Please design the impeller for a submerged slurry pump: 22 kW at 1,200 rpm, turning to the left seen from above, 175 N m, 400 at start, about 37 m of head at shut-off, solids to 38 mm. Datum is the face of the wear plate below it, z up, with a 152 mm intake in the middle. The shaft's end is 40 mm in diameter with a 12 x 8 x 50 mm key centred at z = 43. A sleeve, 56 to 70 mm in diameter, bears on the hub at z = 70. An agitator clamps it from below at z = 2, centred in the hub's bore and driven by a 6 mm dowel at a radius of 26. The wall above is at z = 73. It comes out through a 406 mm bore. Sand and sludge; our foundries pour iron and ordinary alloy steel. 20 a year.

Head sets the diameter. At 400 mm the rim runs at 25 m/s, and about 0.58 u²/g gives 37 m, to be confirmed on test. It also passes the 406 mm bore.

For solids it is semi-open, with four swept-back vanes 45 mm high, about 65 mm apart at the inlet. They run 1 mm above the wear plate. A 16 mm shroud backs them. Eight vanes on its back, 8 mm high and 3 mm off the wall, lower the pressure on seal and bearing. Four 8 mm holes let air out from behind.

It is sand cast in 42CrMo4, with 1.5 degrees of draft on the vanes so the pattern draws. Bore, keyway, dowel hole, the hub's ends and the edges of all vanes are machined soft; then it is hardened to 48 HRC against sand, and the fits are ground. Left sharp, the roots of the vanes, the hub's root on the back of the shroud and the corners of the keyway may crack in the quench. So 6 mm fillets run along all vanes and round the hub, and the keyway has 0.4 mm radii in its corners. The vanes end 3 mm short of the rim, where their fillets are cut off flush. Those on the back start 14 mm off the hub, so that no sharp corner is left between them; that costs 4% of their relief at the hub, as (197² - 59²) / (197² - 45²) = 0.96.

At start the key carries 400 N m / 20 mm = 20 kN on 38 x 3 mm of hub, 175 MPa, which the hardened steel stands.

CAD program (build123d, mm):

```python
"""Impeller."""

import math
from build123d import *

DOWN = (0, 0, -1)
RIGHT = (1, 0, 0)


def sin(degrees):
    return math.sin(math.radians(degrees))


def cos(degrees):
    return math.cos(math.radians(degrees))


def tan(degrees):
    return math.tan(math.radians(degrees))


def polar(radius, degrees):
    return radius * cos(degrees), radius * sin(degrees)


WEAR_FACE = 222
IMPELLER_D, IMPELLER_Z, VANE_HEIGHT, SHROUD_T, HUB_Z, VANES = 400, WEAR_FACE + 1, 45, 16, 224, 4
BACK_VANES = 8
BACK_VANE = (12, 8)
HUB_TOP = IMPELLER_Z + VANE_HEIGHT + SHROUD_T + BACK_VANE[1]
DOWEL_R = 26
DOWEL_D = 6
NOSE_D = 40
KEY = (12, 8, 50)
ROOT_R, KEYWAY_R = 6, 0.4  # against cracks in the quench


def bolt_circle(diameter, count, start=0):
    return [polar(diameter / 2, start + k * 360 / count) for k in range(count)]


def outline(points, radius=0):
    """A polygon; radius rounds all of its corners, or those that a dict names by their number."""
    with BuildSketch() as shape:
        with BuildLine():
            Polyline(*points, close=True)
        make_face()
        for k, r in (radius if isinstance(radius, dict) else dict.fromkeys(range(len(points)), radius)).items():
            if r:
                fillet(shape.vertices().sort_by_distance((*points[k], 0))[0], r)
    return Sketch([face if face.normal_at().Z > 0 else -face for face in shape.faces()])


def lathe_section(profile):
    """Half a section about z, from (diameter, z) points."""
    return Plane.XZ * outline([(d / 2, z) for d, z in profile])


def level(builder, z):
    """The edges that lie flat at that height."""
    return builder.edges().filter_by(lambda edge: all(abs(edge.position_at(u).Z - z) < 0.01 for u in (0, 0.4, 1)))


def impeller_body(stock=0):
    """Semi-open, with vanes swept back from a turn to the left; those on its back relieve bearing and seal. z = 0 is the underside of the shroud."""
    eye, back = HUB_Z - IMPELLER_Z - VANE_HEIGHT, HUB_TOP - IMPELLER_Z - VANE_HEIGHT
    with BuildPart() as impeller:
        # The shroud is drawn too wide at first, so that the fillets at the vanes' tips have room
        hub, lean = [(78, -10), (98, 0), (IMPELLER_D + 20, 0), (IMPELLER_D + 20, SHROUD_T), (90, SHROUD_T)], 2 * tan(4)
        revolve(lathe_section([(0, eye - stock), (74 - stock * lean, eye - stock), *hub, (89.5 - stock * lean, back + stock), (0, back + stock)]), Axis.Z)
        for k in range(VANES):
            turn = k * 360 / VANES
            with BuildSketch(Plane(origin=(0, 0, 0), x_dir=RIGHT, z_dir=DOWN)):
                with BuildLine(mode=Mode.PRIVATE) as camber:
                    ThreePointArc(polar(84, turn), polar(131, turn + 50), polar(IMPELLER_D / 2 - 12, turn + 90))
                SlotArc(camber.wire(), 18)
            extrude(amount=VANE_HEIGHT + stock, taper=1.5)
        with BuildSketch(Plane.XY.offset(SHROUD_T)):
            with PolarLocations(IMPELLER_D / 2 - 72, BACK_VANES, 180 / BACK_VANES):
                SlotOverall(138, BACK_VANE[0])  # clear of the hub and its fillet
        extrude(amount=BACK_VANE[1] + stock, taper=3)
        roots = (level(impeller, 0) + level(impeller, SHROUD_T)).filter_by(lambda edge: edge.length < 2 * IMPELLER_D)  # all but the rim
        fillet(roots, ROOT_R)
        # Cut to the rim, with its draft
        revolve(lathe_section([(IMPELLER_D + 1.8, -24), (IMPELLER_D - 1.8, 24), (IMPELLER_D + 40, 24), (IMPELLER_D + 40, -24)]), Axis.Z, mode=Mode.SUBTRACT)
    return impeller.part


KEYWAY_TO, BALANCE_HOLES = NOSE_D / 2 + 3.3, bolt_circle(250, VANES)

eye, back = HUB_Z - IMPELLER_Z - VANE_HEIGHT, HUB_TOP - IMPELLER_Z - VANE_HEIGHT
with BuildPart() as impeller:
    add(impeller_body())
    revolve(lathe_section([(0, eye), (NOSE_D + 1, eye), (NOSE_D, eye + 0.5), (NOSE_D, back - 0.5), (NOSE_D + 1, back), (0, back)]), Axis.Z, mode=Mode.SUBTRACT)
    with BuildSketch(Plane.XY.offset(eye)):
        RectangleRounded(KEYWAY_TO, KEY[0], KEYWAY_R, align=(Align.MIN, Align.CENTER))
    extrude(amount=back - eye, mode=Mode.SUBTRACT)
    with Locations((-DOWEL_R, 0, eye)):
        Hole(DOWEL_D / 2 + 0.1, 12)
    with Locations(*BALANCE_HOLES):
        Hole(8 / 2)  # let the air out from behind the shroud

result = impeller.part
```
